- Four level rails tie a crate washer's loading frame to its tank, two on each side, one above the other.
- Each runs from the tank's vertical end wall, 2 mm thick, to the front face of a leg of 50 mm square tube, 655 mm away. Rail axes lie 100 and 360 mm above the floor.
- Each upper rail also takes, on its inner face, a cross tube 230 mm from the tank and a bearing plate from 410 to 650 mm. The conveyor's tail shaft runs in that plate, 113 mm above the rail's axis.
- Worst load: one chain jams on its return run. The drive's 315 N m at 83 mm radius pulls it with 3.8 kN. The chain turns back round a sprocket on the tail shaft, so both its runs pull the shaft, together with 7.6 kN. Three quarters of that, 5.7 kN, pushes the nearer upper rail toward the tank.
- Tank, legs and plates are 304 stainless, hosed daily.
- Yearly need: 160.

A jammed chain decides this part. It pushes the upper rail endwise with 5.7 kN and also bends it, because the shaft sits 113 mm higher. In 50 × 50 × 2 mm tube that gives 5,700 × 113 / 5,660 mm³ = 114 MPa of bending and 5,700 / 374 mm² = 15 MPa of compression. The sum is about six tenths of 304's yield.

The square tube also suits what it meets. It is as wide as the leg, its flat inner side takes the bearing plate and the cross tube, and its closed outline spreads the push over the tank's thin wall.

Tank wall and leg are both upright, so upper and lower rails have the same length. One piece, sawn square to 655 mm, serves all four places. The lower pair carries less and could be lighter, but a second section would save little at 160 a year. 304 welds to its neighbours and is pickled with them.

CAD program (FreeCAD, mm):

```python
"""Tail rail, drawn upright: z runs from the tank's wall, z = 0, to the leg. In the machine it lies level."""

import FreeCAD as App
import Part
from FreeCAD import Vector

TUBE = 50  # legs and rails, square
TUBE_WALL, TUBE_R = 2, 4
TAIL_Y = 5050
TANK_Y = (-125, 4370)
length = TAIL_Y - TUBE / 2 - TANK_Y[1]
wide = TUBE
high = TUBE


def rounded_bar(w, h, r):
    bar = Part.makeBox(w, h, length, Vector(-w / 2, -h / 2, 0))
    corners = [e for e in bar.Edges if e.BoundBox.ZLength > length / 2]
    return bar.makeFillet(r, corners)


outer = rounded_bar(wide, high, TUBE_R)
inner = rounded_bar(wide - 2 * TUBE_WALL, high - 2 * TUBE_WALL, TUBE_R - TUBE_WALL)
tube = outer.cut(inner)

result = tube
Part.show(result)
```
